Each end of a cartridge fuse in a 575 V, 30 A fused switch is held by one clip, which also carries the current. Fuses are pushed in and pulled out by hand from above. Sizes run from the axis of the clip's M5 screw, at the top of its conductor.

- Grip a 20.6 mm ferrule whose axis lies 18 mm above the seat
- The fuse is 127 mm long and the two screws are 109 mm apart; keep it from sliding out endways
- Seat: a 14 mm wide conductor, ending at most 7 mm from the screw towards the fuse's middle
- Screw head and 11 mm washer reach 4.9 mm above the clip's foot
- Stop the clip from turning: the insulating plate, 4 mm below the seat, has a slot 8 mm wide and 2 mm deep, reaching 19 mm from the screw towards the fuse's middle
- Away from the fuse's middle, stay within 14 mm of the screw
- Poles 72 mm apart, with at least 25 mm of air between
- Dry indoor air
- 12,000 a year

The clip must grip, conduct, locate the fuse endways and keep its own direction, at 12,000 a year. One stamping in 1 mm phosphor bronze can do all four: it is springy and conducts well enough. Two legs 13 mm wide give 26 mm2, so 30 A / 26 mm2 = 1.2 A/mm2. Tin plate protects the contact faces.

Each leg follows the ferrule from 30 degrees below its middle to 15 above. The mouth narrows to 18.0 mm, so each leg springs out 1.3 mm as the fuse passes, then closes over it. The lips flare outwards to guide the fuse in.

Legs that stood 20.6 mm apart at the ferrule's middle, just its diameter, would press on a seated fuse with no force, and the contact would overheat. So the legs lean inwards from the foot, to a free gap of 20.0 mm there. Each is then held 0.3 mm open and presses with about 110,000 x 13 x 1^3 x 0.3 / (4 x 17.5^3) = 20 N. The 1.3 mm at the mouth stresses each leg to about 420 MPa, so the strip must be of spring temper.

The foot is flat for 11.1 mm between the leg bends, enough for the 11 mm washer. A tongue at the outer end rises 12 mm, 4.3 mm above the ferrule's underside, and leaves 1 mm of play at each fuse end. At the other end a 7.7 mm wide key drops 1.5 mm into the plate's slot and stops the clip turning as its screw is tightened.

The model, in CadQuery:

```python
"""Fuse clip. Hugs a 20.6 mm Class H ferrule from 30 degrees under its middle to 15 over, with an end stop toward +y and a key toward -y."""

from math import cos, radians, sin, tan
import cadquery as cq

KEY_W = 8
KEY_AT = 13
CONTACT_W = 13
CLIP_T = 1
LOAD_Y = -96
CLIP_Y = 13
FUSE_L = 127
FERRULE_D = 20.6
FUSE_H = 18
GRIP = 0.3  # a seated ferrule holds each leg so far open


def polar(r, angle):
    return cq.Vector(r * cos(radians(angle)), r * sin(radians(angle)))


def strip(plane, path, t, width, r):
    """Sheet of thickness t, bent along a middle line; r: the inside radius of each bend."""
    start, *corners = [cq.Vector(*p) for p in path]
    middle = []  # the ends of each straight, with its direction
    for corner, following, inside in zip(corners, corners[1:], r):
        before, after = (corner - start).normalized(), (following - corner).normalized()
        setback = (inside + t / 2) * tan(before.getAngle(after) / 2)
        middle += [(start, before), (corner - before * setback, before)]
        start = corner + after * setback
    middle += [(start, after), (corners[-1], after)]

    # up the left side of the middle line and back down the right
    outline = [(p.x - d.y * t / 2, p.y + d.x * t / 2) for p, d in middle]
    outline += [(p.x + d.y * t / 2, p.y - d.x * t / 2) for p, d in reversed(middle)]
    bent = cq.Workplane(plane).moveTo(*outline[0])
    for i, point in enumerate(outline[1:], 1):
        if i % 2 == 0 and i != len(middle):
            bent = bent.tangentArcPoint(point, relative=False)
        else:
            bent = bent.lineTo(*point)
    return bent.close().extrude(width / 2, both=True)


def both_sides(half):
    return [(-x, y) for x, y in half[::-1]] + half


under, over = 30, 15
belly = cq.Vector(0, FUSE_H) + polar((FERRULE_D + CLIP_T) / 2 / cos(radians(under + over) / 2), (over - under) / 2)
waist, mouth = belly + polar(7, 270 - under), belly + polar(7.2, 90 + over)
lean = GRIP / (FUSE_H - CLIP_T / 2)  # inwards from the foot, which keeps its width for the washer
leg = [(waist.x, CLIP_T / 2), *[(p.x - lean * (p.y - CLIP_T / 2), p.y) for p in (waist, belly, mouth, mouth + polar(2.5, 60))]]
radii = [2 * CLIP_T, 2 * CLIP_T, FERRULE_D / 2, 2 * CLIP_T]
stop = (FUSE_L - CLIP_Y + LOAD_Y + CLIP_T) / 2 + 1
key = [(-KEY_AT, -5.5), (-KEY_AT, CLIP_T / 2), (stop, CLIP_T / 2), (stop, 12)]

result = (
    strip("XZ", both_sides(leg), CLIP_T, CONTACT_W, radii[::-1] + radii)
    .union(strip("YZ", key, CLIP_T, KEY_W - 0.3, [3 * CLIP_T] * 2))
    .cut(cq.Workplane("XY").circle(5.3 / 2).extrude(CLIP_T))
)
```
